- A wheeled dolly stands on a rolling frame. This part keeps it from rolling off one end; the frame needs one at each end, 80 a year in all.
- Datum: the frame's top face and its centre.
- Tyres: 200 mm diameter, 40 mm wide. Axles are 310 mm from the centre lengthways and 100 mm up. At each corner, 310 mm to either side, two tyres cover 48 to 88 mm left and right of the corner's middle.
- Between each pair of tyres hang grooved wheels, 100 mm in diameter and 52 mm wide. They reach beyond the tyres' chocking point and can dip to 28 mm above the face there.
- The frame is aluminium: a tray 400 mm wide in the middle and a 10 mm plate on either side, out to 405 mm.
- When the frame is braked, up to 1.3 kN pushes against this part.

A chock works by height. At 50 mm, half the tyre's radius, a tyre needs 86.6 / 50 = 1.7 times its own load to climb over, far more than braking gives.

At that height the tyre's face is sqrt(100² - 50²) = 86.6 mm from its axle, or 396.6 mm from the frame's centre. The bar's inner face goes at 397 mm and so leaves 0.4 mm.

The grooved wheels would hit a plain bar. Two notches, 64 mm wide, let them through with 6 mm on each side. Their floors are 22 mm up, 6 mm under the lowest wheel position.

The bar is 780 mm long and laser-cut from 6 mm aluminium 6061-T6, which welds to the tray and plates and ties them together. The 1.3 kN comes through four tyres, 325 N each. The outer two press on the bar's ends, which are only 48 mm wide outside the notches. Counting no more than that width, the root sees 325 x 50 / (48 x 6² / 6) = 56 MPa, about half of the 115 MPa or so at which 6061-T6 yields beside a weld. It is powder coated after welding.

CAD program (FreeCAD, mm):

```python
"""Skate bar. Chocks the tyres; the track wheels look out through its notches.
Drawn lying flat: x runs across the frame from its middle, y is the height above its top face,
and z = 0 is the bar's inner face, 397 mm from the frame's centre; z points outward."""

import FreeCAD as App
import Part
from FreeCAD import Vector

GAUGE = 620
BAR_L = 780
BAR_H = 50
BAR_T = 6
NOTCH_W, NOTCH_H = 64, 28


def round_corners(shape, xs, y, radius):
    """Rounds the upright edges at height y whose distance from the middle is in xs."""
    corners = [Vector(s * x, y, BAR_T / 2) for s in (1, -1) for x in xs]
    edges = [e for e in shape.Edges
             if any(e.CenterOfMass.distanceToPoint(corner) < 0.01 for corner in corners)]
    return shape.makeFillet(radius, edges)


bar = Part.makeBox(BAR_L, BAR_H, BAR_T, Vector(-BAR_L / 2, 0, 0))
for s in (1, -1):
    notch = Part.makeBox(NOTCH_W, NOTCH_H + 1, BAR_T + 2,
                         Vector(s * GAUGE / 2 - NOTCH_W / 2, BAR_H - NOTCH_H, -1))
    bar = bar.cut(notch)

notch_sides = (GAUGE / 2 - NOTCH_W / 2, GAUGE / 2 + NOTCH_W / 2)
bar = round_corners(bar, notch_sides, BAR_H - NOTCH_H, 8)
bar = round_corners(bar, notch_sides, BAR_H, 3)
bar = round_corners(bar, (BAR_L / 2,), BAR_H, 10)

result = bar
Part.show(result)
```
